- Job: guide 8 mm h9 bright steel bar on the axis of a lathe spindle, without marking it. The bar may bow 1 mm in a metre.
- Datum: the rear mouth of the draw tube. The tube is steel with a plain 45 mm bore; with the tube forward, the chuck jaws are 770 mm from the mouth and must not be touched. Guidance then starts within 30 mm of them.
- Behind the mouth, wherever the tube stands: 60 mm of length, 60 mm across.
- The part slides in from the rear by hand, holds itself in the unaltered tube, and pulls out again.
- Bar enters from the rear, up to 5 mm off centre, pushing with up to 150 N. It may also be drawn back.
- Turns with the spindle at up to 4,500 rpm; the whipping bar presses outward with about 80 N, spread along the guide.
- 5 to 60 °C, wet with coolant.
- 100 a year, under 2 kg each.

Bar support over some 750 mm, without marks, suggests one thick elastomer tube. I cast it in polyurethane of about 90 Shore A round a straight steel rod: a 9 mm bore this long would wander if drilled, and 100 a year will not pay for an injection tool.

The body is 44.5 mm across. On the plain body, the 0.5 mm of play covers 0.2 mm of casting scatter and 0.3 mm of growth at 60 °C. The bore leaves the bar 1 mm of play on the diameter, so a bowed bar passes.

An R600 flare reaches 45 mm across 750 mm from the nose. Its 1.7° slope there wedges in the tube's mouth and locks, leaving 20 mm to the jaws for wedging and growth. Behind it, a 53 mm collar gives the fingers a grip.

A 24 mm cone steers the bar in; a shallow dish in the nose eases it back. Five mould joints leave 0.1 mm ring lines, on which the liner rides, with a swelling of equal height behind the R3 nose edge. These rings take 0.2 mm of the play. Over them the largest casting measures 44.9 mm at 20 °C and slides in, but 45.2 mm at 60 °C, when the tube squeezes them by 0.1 mm a side: let the liner cool before pulling it out.

The part in build123d (millimetres):

```python
"""Liner. One casting along Z, with its nose at z = 0."""

from math import radians, tan
from build123d import *

BORE_D = 9
DRAW_TUBE_D = 45  # bore of the lathe's draw tube
PLAY = 0.5  # the closest slip fit that leaves 0.2 for the casting's scatter and 0.3 for growth at 60 C
BODY_D = DRAW_TUBE_D - PLAY
LENGTH = 800  # made to suit the lathe
NOSE_R = 3
DISH_D = 20
DISH_DEPTH = 1.5
DISH_R = 8
MOUTH_R = 1
COLLAR_D = 53
RIM_WIDTH = 7
RIM_R = 3  # on both edges of the rim
SHOULDER_ANGLE = 30  # a side
BLEND_R = 5
FLARE_D = 50  # where it meets the collar
FLARE_ANGLE = 5  # a side, at its wide end
FLARE_R = 600
FLARE_END = LENGTH - RIM_WIDTH - (COLLAR_D - FLARE_D) / 2 / tan(radians(SHOULDER_ANGLE))
FLARE_CORNER = FLARE_END - (FLARE_D - BODY_D) / 2 / tan(radians(FLARE_ANGLE))
LEAD_IN_D = 24  # cone that steers the bar into the bore
LEAD_IN_ANGLE = 30  # a side
LEAD_IN_DEPTH = (LEAD_IN_D - BORE_D) / 2 / tan(radians(LEAD_IN_ANGLE))
SEAM_COUNT = 5
SEAM_FIRST = 120
SEAM_PITCH = 135
SEAM_WIDTH = 0.6
SEAM_HEIGHT = 0.1
SEAMS = [SEAM_FIRST + i * SEAM_PITCH for i in range(SEAM_COUNT)]
SWELL_WIDTH = 4

bore, body, collar = BORE_D / 2, BODY_D / 2, COLLAR_D / 2
corners = [  # radius, height, rounding
    (bore, DISH_DEPTH, MOUTH_R),
    (DISH_D / 2, 0, DISH_R),
    (body, 0, NOSE_R),
    (body, FLARE_CORNER, FLARE_R),
    (FLARE_D / 2, FLARE_END, BLEND_R),
    (collar, LENGTH - RIM_WIDTH, RIM_R),
    (collar, LENGTH, RIM_R),
    (LEAD_IN_D / 2, LENGTH, 0),
    (bore, LENGTH - LEAD_IN_DEPTH, 0),
]
with BuildPart() as liner:
    # Body, flare, collar and bore
    with BuildSketch(Plane.XZ) as section:
        Polygon(*[(r, z) for r, z, _ in corners], align=None)
        for r, z, rounding in corners:
            if rounding:
                fillet(section.vertices().sort_by_distance((r, z))[0], rounding)
    revolve(axis=Axis.Z)

    # Ring seams and the swelling at the nose
    with BuildSketch(Plane.XZ):
        with Locations(*[(body, z) for z in SEAMS]):
            Ellipse(SEAM_HEIGHT, SEAM_WIDTH / 2)
        with BuildLine():
            swell = SagittaArc((body, NOSE_R), (body, NOSE_R + SWELL_WIDTH), -SEAM_HEIGHT)
            Line(swell @ 1, swell @ 0)
        make_face()
    revolve(axis=Axis.Z)

result = liner.part
```
